A cleaning robot needs its clean-water tank, 2,000 a year. It must hold 30 l below a level 380 mm above its shelf, with two filter housings inside that displace 1.9 l each. An arm must reach the floor.

Datum: the overflow fitting's axis, on the shelf. Seven M22 fittings clamp through the tank's floor with up to 17 mm of thread: the overflow; filters 72 mm to each side, 30 mm ahead; others 141 mm to each side, 45 and 99 mm ahead. M5 screws come up through the shelf 150 mm to each side, 8 mm ahead, and 70 mm to each side, 110 mm ahead.

A rubber boot plugs into a round-ended mouth of 270 × 128 mm, centred 36 mm ahead and 456 mm up, in a plane that falls 17.7 degrees forward.

Room: 260 mm to each side, 68 mm behind; ahead, 235 mm at the foot and 155 mm at the top. Water with detergent, head 0.04 bar.

This is a closed hollow body with one mouth, at 2,000 a year. Rotational moulding makes it in one piece with cheap tooling, and HDPE stands the detergent. The mouth is routed and the fittings' holes are drilled afterwards.

The plan is a rounded D, 476 mm wide at the foot. The front wall leans back from 223 to 146 mm ahead of the overflow to stay within the room. The inner plan averages about 90,000 mm². Over the 374 mm from floor to water level that is nearly 34 l, and less the filters about 30 l.

The wall is 6 mm, with 12 mm rounding at the edges. The floor is flat, so each fitting seals on it alone, and the 17 mm threads still leave room for a nut.

The screws must not open a leak. Four blind pockets, 10 mm wide and 14 mm deep, are moulded up into the floor, and threaded inserts are melted into them. The wall domes over each pocket unbroken. The top follows the 17.7 degree slope, so the boot sits square.

The part in CadQuery (millimetres):

```python
"""Clean tank, in the machine's coordinates: the overflow's axis is at x = 0, y = -82, the shelf's top at z = 410, and -y is ahead.
The rim is the machine's top edge, over the tank. The recovery tank is the machine's second one, for dirty water, and is under suction."""

import math
import cadquery as cq

RIM_Z, RIM_SLOPE = 952, 17.7  # top of the rim on the axis, degrees
RIM_PLANE = cq.Plane.XY((0, 0, RIM_Z)).rotated((RIM_SLOPE, 0, 0))
Z = cq.Vector(0, 0, 1)
STEPS = 16  # points on half an outline


def both(points):
    """Points of the left side, and their twins on the right."""
    return [(s * p[0], *p[1:]) for s in (1, -1) for p in points]


SHEET = 6
SHELF_Z = 404
SHELF_TOP = SHELF_Z + SHEET
TANK_Y, HALF, FRONT, REAR, FULLNESS = -85, (238, 228), (220, 143), (65, 56), (2.3, 4)  # sizes at the foot and at the top
MOUTH_Y, WALL = -139, 6  # y of the mouth, in the rim's plane
TANK_TOP, TANK_CORNER = -46, 12  # its top lies so far under the rim's
TANK_INSERT, INSERT_POCKET = (10, 12.5), 14  # M5, under an unbroken wall
MOUTH = (270, 128)
SMALL_PORT = 22
FILTERS, CLEAN_STRAINER, FILLER, FILTER_ELBOW, CLEAN_FLOAT, OVERFLOW = both([(72, -112)]), (141, -127), (-141, -127), (141, -181), (-141, -181), (0, -82)
CLEAN_PORTS = [*FILTERS, CLEAN_STRAINER, FILLER, FILTER_ELBOW, CLEAN_FLOAT, OVERFLOW]
CLEAN_SCREWS = both([(150, -90), (70, -192)])


def oval(z, half, front, rear, fullness=(2, 2), y=0.0):
    """Points round an outline in plan, from the left side over the rear."""
    points = []
    for k in range(2 * STEPS):
        t = math.pi * k / STEPS
        c, s = math.cos(t), math.sin(t)
        length, n = (rear, fullness[1]) if s > 0 else (front, fullness[0])
        r = (abs(c) ** n + abs(s) ** n) ** (-1 / n)
        points.append(cq.Vector(half * c * r, y + length * s * r, z))
    return points


def ring(points):
    """A closed outline of two smooth halves."""
    half = len(points) // 2
    halves = (points[: half + 1], points[half:] + points[:1])
    return cq.Wire.assembleEdges([cq.Edge.makeSpline(p, parameters=list(range(half + 1))) for p in halves])


def lofted(rings, creases):
    """A solid through outlines: smooth between the creases."""
    wires = [ring(r) for r in rings]
    stops = [0, *creases, len(wires) - 1]
    faces = [cq.Face.makeFromWires(wires[0])]
    for a, b in zip(stops, stops[1:]):
        skin = cq.Solid.makeLoft(wires[a : b + 1], b == a + 1)
        faces += [f for f in skin.Faces() if f.geomType() != "PLANE"]  # without the ends
    faces.append(cq.Face.makeFromWires(wires[-1]))
    solid = cq.Solid.makeSolid(cq.Shell.makeShell(faces)).fix()
    if solid.Volume() > 0:
        return solid
    # an inside-out solid leaves the body when cut from a block
    return cq.Solid.makeBox(1000, 1000, 1000, cq.Vector(-500, -600, 100)).cut(solid)


def on_slope(points, height):
    """Points of a plan, lifted to a plane so far over the rim's."""
    n = RIM_PLANE.zDir
    return [cq.Vector(p.x, p.y, RIM_Z + (height - n.y * p.y) / n.z) for p in points]


def insert_seats(wall):
    """The pockets of the inserts, or the domes that the wall makes over them."""
    seats = (
        cq.Workplane("XY", origin=(0, 0, SHELF_TOP))
        .pushPoints(CLEAN_SCREWS)
        .circle(TANK_INSERT[0] / 2 + wall)
        .extrude(INSERT_POCKET + wall)
    )
    return seats.edges(">Z").fillet(0.75 * wall) if wall else seats


def tank_body(wall=0.0):
    def plan(k, z):
        return oval(z, *(size[k] - TANK_CORNER for size in (HALF, FRONT, REAR)), FULLNESS, y=TANK_Y)

    def corner(centres, end):
        sides = [
            (centres[(k + 1) % len(centres)] - centres[k - 1]).cross(head[k] - foot[k]).normalized()
            for k in range(len(centres))
        ]
        return [
            [c + (side * (4 - i) + end * i).normalized() * (TANK_CORNER - wall) for c, side in zip(centres, sides)]
            for i in range(5)
        ]

    foot, head = plan(0, SHELF_TOP + TANK_CORNER), on_slope(plan(1, 0), TANK_TOP - TANK_CORNER)
    body = lofted(corner(foot, Z * -1)[::-1] + corner(head, RIM_PLANE.zDir), [4, 5])
    return cq.Workplane(obj=body).cut(insert_seats(wall))


mouth = (
    cq.Workplane(RIM_PLANE)
    .workplane(offset=TANK_TOP + 1)
    .pushPoints([(0, MOUTH_Y)])
    .slot2D(*MOUTH)
    .extrude(-WALL - 2)
)

ports = (
    cq.Workplane("XY", origin=(0, 0, SHELF_TOP - 1))
    .pushPoints(CLEAN_PORTS)
    .circle((SMALL_PORT + 0.5) / 2)
    .extrude(WALL + 2)
)

result = tank_body().cut(tank_body(WALL)).cut(mouth).cut(ports)
```
